- Housing of a guided air cylinder; bolts to a machine. 1,500 a year, -10 to 60 °C.
- Datum: rear end x = 0, middle y = 0, mounting face z = 0.
- 25 mm piston on z 19, 25 bar at most.
- Bushes for 15.92 rods at y ±34, z 19, 0.05 over H7: 18 outside at x 20 to 40, 20 outside at x 70 to 90. They carry 270 and 420 N a pair.
- End caps at x 0 and 90: 24.95 spigots with 25 x 1.5 O-rings. M4 screws reach 9.1 deep at (y, z) -41, 33.5; 32, 38.5; ±24, 6. 3 mm dowel, 5 deep, at -38, 5.5. M5 for a stop at -28.5, 38.5.
- Machine screws at x 39.5 and 79.5: y ±17.5, M5 from above or M6 from below with 9 mm sleeves; side -y, M5 at z 4 and 40, 7 mm sleeves at z 22.
- Two size 8 switch slots on top, y ±4.4.
- Room: 100 wide, 50 high.

Slots and hollows run the full length, so I extrude 6063 and saw it to 90 mm; about 140 m a year pays for a die. The section is 95 x 44 mm, with four hollows to save metal.

The piston bore is honed, hard anodised against wear and polished. Its wall beside the mounting holes, 2.25 mm, sees 2.5 x 12.5/2.25 = 14 MPa. The thinnest wall under pressure, 1.8 mm between each O-ring's recess and the channel in the underside, sees 2.5 x 13.7/1.8 = 19 MPa. A 30° lead-in lets the seals in, and a 27.4 mm recess squeezes each O-ring to 1.2 mm.

Each guide bore steps from 20 to 18.5, 18 and 16.5 mm, with both bush seats cut from the front. The rear bush passes the first two steps freely and presses only into its own seat, against a shoulder. The 18.5 step between the bushes holds grease.

The mounting holes are counterbored for M5 heads from the top and tapped M6 from below, up to 14 mm above the base, so one hole serves both ways.

The model, in CadQuery:

```python
"""Body."""

import math
import cadquery as cq

BORE = 25
AXIS_Z = 19  # piston and both guide rods
GUIDE_Y = 34
M4 = (4, 0.7, 3.3, 4.6)
M5 = (5, 0.8, 4.2, 5.8)
M6 = (6, 1, 5.1, 7)
DRILL_POINT = 118
LEAD = 0.3  # lead-in of seats and counterbores
BODY_L, BODY_W, BODY_H, BODY_R = 90, 95, 44, 1
PROFILE_R = 0.4  # radius of the channel's top edges; the slots' inner corners have half of it
CHANNEL_W, RIB_TOP = 15, 41.5
SLOT_Y, SLOT_MOUTH, SLOT_W, SLOT_LIP, SLOT_DEPTH = 4.4, 5.2, 6.4, 1, 5.8  # T-slot for size 8 switches
RELIEF_W, RELIEF_H, RELIEF_R = 16, 3.5, 3.2  # channel in the underside
CHAMBERS = [(41, 36, 8, 11), (25.8, 35.5, 4.4, 12), (36.8, 4.8, 16.4, 4.6), (-25.5, 31, 5.5, 4.6)]  # y, z, width, height of the profile's hollows
CHAMBER_R = 1.5
RECESS_D, RECESS_L = 27.4, 2  # for the spigot's O-ring
BORE_LEAD, BORE_LEAD_ANGLE = 0.5, 30  # lets the seals in
GUIDE_BORE_D, GUIDE_RELIEF_D = 16.5, 18.5  # behind the rear bush, and the grease room that this bush passes freely
MOUNT_FRONT, MOUNT_PITCH, MOUNT_Y = 10.5, 40, 17.5
MOUNT_XS = (BODY_L - MOUNT_FRONT - MOUNT_PITCH, BODY_L - MOUNT_FRONT)
MOUNT_SINK_D, MOUNT_SINK_L = 9, 5.7  # for ISO 4762 M5
MOUNT_HOLE_D, MOUNT_HOLE_L, MOUNT_THREAD_L = 5.5, 27, 14  # clearance from the top, M6 from below
SEAT_D, SEAT_L = 9, 2.1  # H7, for 9 mm centring sleeves
SIDE_PITCH = 36
SIDE_THREAD_L, SIDE_DRILL_L = 10, 12.5
SIDE_ZS = ((BODY_H - SIDE_PITCH) / 2, (BODY_H + SIDE_PITCH) / 2)
SIDE_SEAT_D, SIDE_SEAT_L = 7, 1.6  # for 7 mm centring sleeves; finish-milled, as they are too shallow to ream H7
CAP_THREAD_L, CAP_DRILL_L = 11, 13.5
STOP_THREAD_L, STOP_DRILL_L = 8, 10.5  # takes an add-on stroke stop
DOWEL_AT = (-38, 5.5)
DOWEL_D = 3
DOWEL_IN = 5
DOWEL_PRESS, DOWEL_DRILL_D, DOWEL_DRILL_L = 0.02, 2.8, 6
CAP_H = 43
CAP_TOP = (BODY_H + CAP_H) / 2
NOTCH_Y = -28.5
NOTCH_Z = 33.5
STOP_AT = (NOTCH_Y, (NOTCH_Z + CAP_TOP) / 2)
OPEN_SCREW = (-41, 33.5)  # its head lies in the end cap, in a slot that opens to the side
SUNK_SCREWS = [(32, 38.5), (-24, 6), (24, 6)]
CAP_SCREWS = [OPEN_SCREW, *SUNK_SCREWS]
BUSH_OD, FRONT_BUSH_OD, BUSH_L, REAR_BUSH_X = 18, 20, 20, 20
CAP_FACES = ((0, -1), (BODY_L, 1))  # each cap's inner face, and its way outward


def point_length(d):
    return d / 2 / math.tan(math.radians(DRILL_POINT / 2))


def lead_length(wide, narrow):
    """How long the lead-in from a wider bore to a narrower one is."""
    return (wide - narrow) / 2 / math.tan(math.radians(BORE_LEAD_ANGLE))


def on(outward, origins, cutter):
    """The cutter at each of these places on a face that looks along an axis."""
    x, y, z = outward
    places = [cq.Plane(origin, (z, x, y), outward).location for origin in origins]
    return cq.Workplane("XY").newObject([cutter.val().moved(place) for place in places])


def round_cutter(*corners):
    """A round shape about Z, from the (diameter, z) corners of its half section."""
    return (
        cq.Workplane("XZ")
        .polyline([(d / 2, z) for d, z in corners])
        .close()
        .revolve(360, (0, 0), (0, 1))
    )


def drilled(d, depth):
    return round_cutter((0, 0), (d, 0), (d, -depth), (0, -depth - point_length(d)))


def seat(d, depth, lead=LEAD):
    """A flat-bottomed bore with a lead-in."""
    return round_cutter((0, 0), (d + 2 * lead, 0), (d, -lead), (d, -depth), (0, -depth))


def tapped(thread, length, depth):
    d, _, core, mouth = thread
    return round_cutter((0, 0), (mouth, 0), (d, (d - mouth) / 2), (d, -length), (core, -length), (core, -depth), (0, -depth - point_length(core)))


def rounded_bar(y, z, width, height, radius):
    """A bar as long as the body, with rounded long edges."""
    return (
        cq.Workplane("YZ", origin=(0, y, z))
        .rect(width, height)
        .extrude(BODY_L)
        .edges("|X")
        .fillet(radius)
    )


# The extrusion
body = (
    rounded_bar(0, BODY_H / 2, BODY_W, BODY_H, BODY_R)
    .cut(cq.Workplane("YZ", origin=(0, 0, BODY_H)).rect(CHANNEL_W, 2 * (BODY_H - RIB_TOP)).extrude(BODY_L))
    .edges("|X")
    .filter(lambda e: abs(e.Center().y) < CHANNEL_W and e.Center().z > BODY_H - PROFILE_R)
    .fillet(PROFILE_R)
)
for y in (-SLOT_Y, SLOT_Y):
    body = body.cut(
        cq.Workplane("YZ", origin=(0, y, RIB_TOP)).rect(SLOT_MOUTH, 4 * SLOT_LIP).extrude(BODY_L)
    ).cut(
        rounded_bar(y, RIB_TOP - (SLOT_LIP + SLOT_DEPTH) / 2, SLOT_W, SLOT_DEPTH - SLOT_LIP, PROFILE_R / 2)
    )
body = (
    body.cut(rounded_bar(0, 0, RELIEF_W, 2 * RELIEF_H, RELIEF_R))
    .cut(cq.Workplane("YZ", origin=(0, 0, AXIS_Z)).circle(BORE / 2).extrude(BODY_L))
    .cut(
        cq.Workplane("YZ", origin=(0, 0, AXIS_Z))
        .pushPoints([(-GUIDE_Y, 0), (GUIDE_Y, 0)])
        .circle(GUIDE_BORE_D / 2)
        .extrude(BODY_L)
    )
)
for y, z, width, height in CHAMBERS:
    body = body.cut(rounded_bar(y, z, width, height, CHAMBER_R))

lead_l, relief_l = lead_length(BORE + 2 * BORE_LEAD, BORE), BODY_L - REAR_BUSH_X - BUSH_L
bore_lead = round_cutter((0, -RECESS_L), (BORE + 2 * BORE_LEAD, -RECESS_L), (BORE, -RECESS_L - lead_l), (0, -RECESS_L - lead_l))
for x, way in CAP_FACES:
    out = (way, 0, 0)
    body = (
        body.cut(on(out, [(x, 0, AXIS_Z)], seat(RECESS_D, RECESS_L)))
        .cut(on(out, [(x, 0, AXIS_Z)], bore_lead))
        .cut(on(out, [(x, y, z) for y, z in CAP_SCREWS], tapped(M4, CAP_THREAD_L, CAP_DRILL_L)))
        .cut(on(out, [(x, *STOP_AT)], tapped(M5, STOP_THREAD_L, STOP_DRILL_L)))
        .cut(on(out, [(x, *DOWEL_AT)], drilled(DOWEL_DRILL_D, DOWEL_DRILL_L)))
        .cut(on(out, [(x, *DOWEL_AT)], seat(DOWEL_D - DOWEL_PRESS, DOWEL_IN)))
    )

# A stepped bore for each rod: either bush has its own seat, lead-in and shoulder
guides = [(BODY_L, y, AXIS_Z) for y in (-GUIDE_Y, GUIDE_Y)]
rear_bore = round_cutter((0, 0), (GUIDE_RELIEF_D, 0), (GUIDE_RELIEF_D, -relief_l), (BUSH_OD, -relief_l - lead_length(GUIDE_RELIEF_D, BUSH_OD)),
                         (BUSH_OD, -relief_l - BUSH_L), (0, -relief_l - BUSH_L))
body = body.cut(on((1, 0, 0), guides, seat(FRONT_BUSH_OD, BUSH_L, 2 * LEAD))).cut(on((1, 0, 0), guides, rear_bore))

# Mounting holes: counterbored from the top, tapped from below
mounts = [(x, y) for x in MOUNT_XS for y in (-MOUNT_Y, MOUNT_Y)]
mount_tops = [(x, y, BODY_H) for x, y in mounts]
body = (
    body.cut(on((0, 0, 1), mount_tops, seat(MOUNT_SINK_D, MOUNT_SINK_L, LEAD / 2)))
    .cut(on((0, 0, 1), mount_tops, drilled(MOUNT_HOLE_D, MOUNT_HOLE_L)))
    .cut(cq.Workplane("XY").pushPoints(mounts).circle(M6[2] / 2).extrude(BODY_H))
    .cut(on((0, 0, -1), [(x, y, 0) for x, y in mounts], seat(SEAT_D, SEAT_L)))
    .cut(cq.Workplane("XY").pushPoints(mounts).circle(M6[0] / 2).extrude(MOUNT_THREAD_L))
)

# Mounting holes in the near side
side_holes = [(x, -BODY_W / 2, z) for x in MOUNT_XS for z in SIDE_ZS]
side_seats = [(x, -BODY_W / 2, BODY_H / 2) for x in MOUNT_XS]
body = (
    body.cut(on((0, -1, 0), side_holes, tapped(M5, SIDE_THREAD_L, SIDE_DRILL_L)))
    .cut(on((0, -1, 0), side_seats, seat(SIDE_SEAT_D, SIDE_SEAT_L, LEAD / 2)))
)

result = body
```
